Every upright of a removable magazine fence needs something at its base to hold it to the steel deck with a single M5 screw. The uprights are 40 mm square tubes with 1.5 mm walls, standing on the deck, and 40 mm wide fence bars cross inward directly above them, yet the screw must be reachable with a long key from straight above. Leaning on the fence tilts an upright inward or outward with up to 21 N·m. The deck is free on the inner side only, for 50 mm from the upright's face, and there are six uprights on each of 60 machines a year.

The screw can't sit in line with the upright, because a fence bar is overhead. So the foot is a flat of 80 × 75 × 5 mm that lies under the whole post and reaches past it, inward and along the fence. Its 5.5 mm hole is 27 mm in from the post's face and 38 mm along from its centre, which puts the screw head about 14 mm clear of the bar above.

The flat lies on the deck, and the post stands on it, welded all round. Two of the post's faces are flush with the flat's edges; there a bead across the joint takes the place of a fillet. Tilting inward is the harder case: 21 N·m on the 40 × 5 mm section along the post's inner face is about 126 MPa, against 235 MPa at yield. The foot then pivots on its inner edge, 13 mm from the screw, which pulls with 1.6 kN.

A smaller flat, welded only to the upright's inner face, would fail at the upright's 1.5 mm wall. Bent by the foot's edge, 35 mm of it yields at 35 × 1.5² / 6 × 235 = 3.1 N·m, and the tube's corners add only a few more, far short of 21 N·m. Welded all round, the tube bends as a whole: its section modulus is about 2860 mm³, so 21 N·m puts only 7 MPa on it. The upright's designer is asked to cut it 5 mm shorter, to 577 mm, so that the fence keeps its height.

Mild steel flat bar is sawn to length and drilled in a jig.

The model, in build123d:

```python
"""Fence foot. The upright's inner face is on x = 0 and its middle on y = 0; it stands on z = 2.5, and the deck is at z = -2.5."""

from collections import namedtuple
from build123d import *

Metric = namedtuple("Metric", "pitch clear head key flats nut")
METRIC = {3: Metric(0.5, 3.4, 5.5, 2.5, 5.5, 2.4), 4: Metric(0.7, 4.5, 7, 3, 7, 3.2), 5: Metric(0.8, 5.5, 8.5, 4, 8, 4.7),
          6: Metric(1, 6.6, 10, 5, 10, 5.2), 8: Metric(1.25, 9, 13, 6, 13, 6.8), 10: Metric(1.5, 11, 16, 8, 16, 8.4),
          12: Metric(1.75, 13.5, 18, 10, 18, 10.8), 16: Metric(2, 17.5, 24, 14, 24, 14.8)}
FENCE_FOOT = (80, 75, 5)
FENCE_SCREW = (27, 38)
UP = (0, 0, 1)
CUT = Mode.SUBTRACT


def frame(origin, way, across=None):
    """A place whose z points along way."""
    return Location(Plane(origin, x_dir=across, z_dir=way))


def spots(way, level, points):
    """Places on the face at level whose outward normal is way; points are its other two coordinates."""
    k = [abs(v) for v in way].index(1)
    return [frame((*p[:k], level, *p[k:]), way) for p in map(tuple, points)]


def both(size):
    return -size / 2, size / 2


def block(xs, ys, zs, mode=Mode.ADD):
    with Locations((min(xs), min(ys), min(zs))):
        Box(*(max(v) - min(v) for v in (xs, ys, zs)), align=Align.MIN, mode=mode)


def barrel(d, z0, z1, mode=Mode.ADD):
    with Locations((0, 0, (z0 + z1) / 2)):
        Cylinder(d / 2, abs(z1 - z0), mode=mode)


def drill(d, depth, places):
    with Locations(*places):
        barrel(d, 0, -depth, CUT)


def clear(m, depth, places, sink=0):
    """Clearance holes for metric screws, counterbored sink deep."""
    drill(METRIC[m].clear, depth, places)
    if sink:
        drill(METRIC[m].head + 1, sink, places)


with BuildPart() as foot:
    block(both(FENCE_FOOT[0]), (-20, FENCE_FOOT[1] - 20), both(FENCE_FOOT[2]))  # under the whole upright, flush with two of its faces
    clear(5, FENCE_FOOT[2], spots(UP, FENCE_FOOT[2] / 2, [(-FENCE_SCREW[0], FENCE_SCREW[1])]))

result = foot.part
```
